In a target aircraft's servo, a turning M6 stainless screw moves this part fore and aft by 12.1 mm each way. A square hole in a wall, 12.05 mm wide for the rudder and 12.3 for the elevator, guides it and stops it turning. Distances are from that wall's outer face, at mid-stroke: the screw's end is 56 mm inside, and its thread runs 37 mm forward from there. A 3 mm upright switch pin sits 30 mm inside. Outside, the rudder's rod needs an upright 4 mm pin 22 mm out; the elevator's rod needs a level crosswise one 32 mm out. Push or pull reaches 570 N when the motor stalls. It should run with little grease. Of the 9,600 a year, half work rudders and half elevators.

Square 12 mm brass bar already has the section that the guide wants, so only its length and holes are made. Brass runs on a stainless screw with little grease and without seizing.

The length is 118 mm. At mid-stroke the front end is 78 mm inside the wall, so 22 mm of screw is engaged. At the outer end of the stroke more than 9 mm is left, and at the inner end the screw goes 34 mm deep, so the M6 thread is 36 mm deep. Around it, 3 mm of brass remains at the flats.

Both rod holes are in every ram, 4.2 mm across: one upright, one crosswise, 10 mm further out. One part then serves rudder and elevator. The switch pin is pressed into a 3 mm hole.

Bar is sawn, then drilled and tapped in one jig, which keeps the holes in line with the flats.

CAD program (CadQuery, mm):

```python
"""Servo ram."""

import cadquery as cq

PITCH = {3: 0.5, 4: 0.7, 5: 0.8, 6: 1, 8: 1.25}
PIN_HOLE = 4.2
SCREW_D = 6
RAM, RAM_FRONT, RAM_L, RAM_THREAD, RAM_EYE_Y, TRIP_Y = 12, 42, 118, 36, (142, 152), 90


def threaded(body, face, d, depth):
    """Blind tapped holes, drilled two pitches deeper."""
    return (
        body.faces(face).workplane().hole(d, depth)
        .faces(face).workplane().hole(d - PITCH[d], depth + 2 * PITCH[d])
    )


TRIP_PIN = (3, 30)


def make_servo_ram():
    """Along Y, which points aft, as it lies in the servo at mid-stroke. The guiding wall's outer face is at Y = 120."""
    ram = cq.Workplane("XY", origin=(0, RAM_FRONT, 0)).box(RAM, RAM_L, RAM, centered=(True, False, True))
    ram = threaded(ram, "<Y", SCREW_D, RAM_THREAD)
    return (
        ram.faces(">Z").workplane(origin=(0, TRIP_Y, 0)).hole(TRIP_PIN[0])
        .faces(">Z").workplane(origin=(0, RAM_EYE_Y[0], 0)).hole(PIN_HOLE)
        .faces(">X").workplane(origin=(0, RAM_EYE_Y[1], 0)).hole(PIN_HOLE)
    )


result = make_servo_ram()
```
